Inside a robot arm's gripper a screw drive pushes the latch shut with 6 kN. Its reaction has to go into three pillars. This part connects them. The datum is the drive's axis.

- Drive: 42 mm across, 22 mm pilot, four M4 threads at 17 mm radius, at 15°, 105°, 195° and 285°. Its screw reaches through on the axis.
- Pillars: M5 threads at 48 mm radius, at 60°, 180° and 300°, on the side away from the drive. They are pulled.
- A circuit board hangs on the drive's side from three M3 posts at 37 mm radius, at the same angles.
- A 6 mm steel pin at 24 mm radius, 60°, stands up and keeps the latch from turning.
- Leads must get past between the pillars.
- Yearly need: 20.

Three pillars and leads between them suggest a star: a 54 mm hub with three arms 20 mm wide, each rounded off beyond its pillar. A full disc would carry the load as well but block the leads.

The arms bend. Each carries 2 kN, and the weakest place is at the steel pin's hole, just outside its middle, where the hub narrows into the arm. That is 23 mm from its pillar: 46 N m on a section 16.8 mm wide and 10 mm thick gives 164 MPa. In 7075-T6 that leaves a margin of about three, and the part stays light.

It is flat, so it is cut from 10 mm plate by water jet, and the holes are drilled for accuracy. A laser would leave fine cracks in the edges of this alloy, and the arms bend at every latching. The centre hole is 22.5 mm for the drive's pilot. The M3 threads for the board's posts lie in the arms between hub and pillar, where they cost little strength. The pin's hole is reamed 0.02 mm under size to hold it by press fit. Inside corners between the arms have 5 mm fillets.

CAD program (FreeCAD, mm):

```python
"""Latch bridge."""

import math
import FreeCAD as App
import Part
from FreeCAD import Vector

PRESS = 0.02  # a reamer this much under size holds an m6 dowel in aluminium
CLEAR = {2: 2.4, 2.5: 2.9, 3: 3.4, 4: 4.5, 5: 5.5, 6: 6.6, 8: 9}
FACETS = (60, 180, 300)
GUIDE_D = 6
GUIDE_R = 24
PILLAR_R = 48
BRIDGE_T = 10
BRIDGE_ARM_W = 20
GEARHEAD_D = 42
GEARHEAD_R = 17
GEARHEAD_PILOT = 22
LATCH_BOARD_R = 37
DOWN = Vector(0, 0, -1)


def polar(r, angle):
    return r * math.cos(math.radians(angle)), r * math.sin(math.radians(angle))


def around(r, angles, z=0):
    """Places on a circle."""
    return [Vector(*polar(r, a), z) for a in angles]


def evenly(count, start=0):
    return [start + k * 360 / count for k in range(count)]


GEARHEAD_SCREWS = evenly(4, 15)


def drill(shape, places, d, depth):
    """Holes that go down from each place."""
    return shape.cut([Part.makeCylinder(d / 2, depth, p, DOWN) for p in places])


def star():
    """A disc with three round-ended arms, filleted where they meet."""
    hub_r = GEARHEAD_D / 2 + 6
    half_w = BRIDGE_ARM_W / 2
    fillet_r = 5

    # Fillet centre, with the arm along +x
    cy = half_w + fillet_r
    cx = math.sqrt((hub_r + fillet_r) ** 2 - cy ** 2)
    swing = math.degrees(math.atan2(cy, cx))
    dx, dy = polar(fillet_r, swing / 2 - 135)
    hub_x, hub_y = polar(hub_r, swing)

    edges = []
    for angle in FACETS:
        turn = App.Rotation(Vector(0, 0, 1), angle)

        def at(x, y):
            return turn.multVec(Vector(x, y, 0))

        next_arm = Vector(*polar(hub_r, angle + 120 - swing), 0)
        edges += [
            Part.Arc(at(hub_x, -hub_y), at(cx + dx, -cy - dy), at(cx, -half_w)).toShape(),
            Part.LineSegment(at(cx, -half_w), at(PILLAR_R, -half_w)).toShape(),
            Part.Arc(at(PILLAR_R, -half_w), at(PILLAR_R + half_w, 0), at(PILLAR_R, half_w)).toShape(),
            Part.LineSegment(at(PILLAR_R, half_w), at(cx, half_w)).toShape(),
            Part.Arc(at(cx, half_w), at(cx + dx, cy + dy), at(hub_x, hub_y)).toShape(),
            Part.Arc(at(hub_x, hub_y), Vector(*polar(hub_r, angle + 60), 0), next_arm).toShape(),
        ]
    return Part.Face(Part.Wire(edges))


bridge = star().extrude(Vector(0, 0, BRIDGE_T))
for r, angles, d in (
    (0, [0], GEARHEAD_PILOT + 0.5),
    (PILLAR_R, FACETS, CLEAR[5]),
    (GEARHEAD_R, GEARHEAD_SCREWS, CLEAR[4]),
    (LATCH_BOARD_R, FACETS, 3),
    (GUIDE_R, FACETS[:1], GUIDE_D - PRESS),
):
    bridge = drill(bridge, around(r, angles, BRIDGE_T), d, BRIDGE_T)

result = bridge
Part.show(result)
```
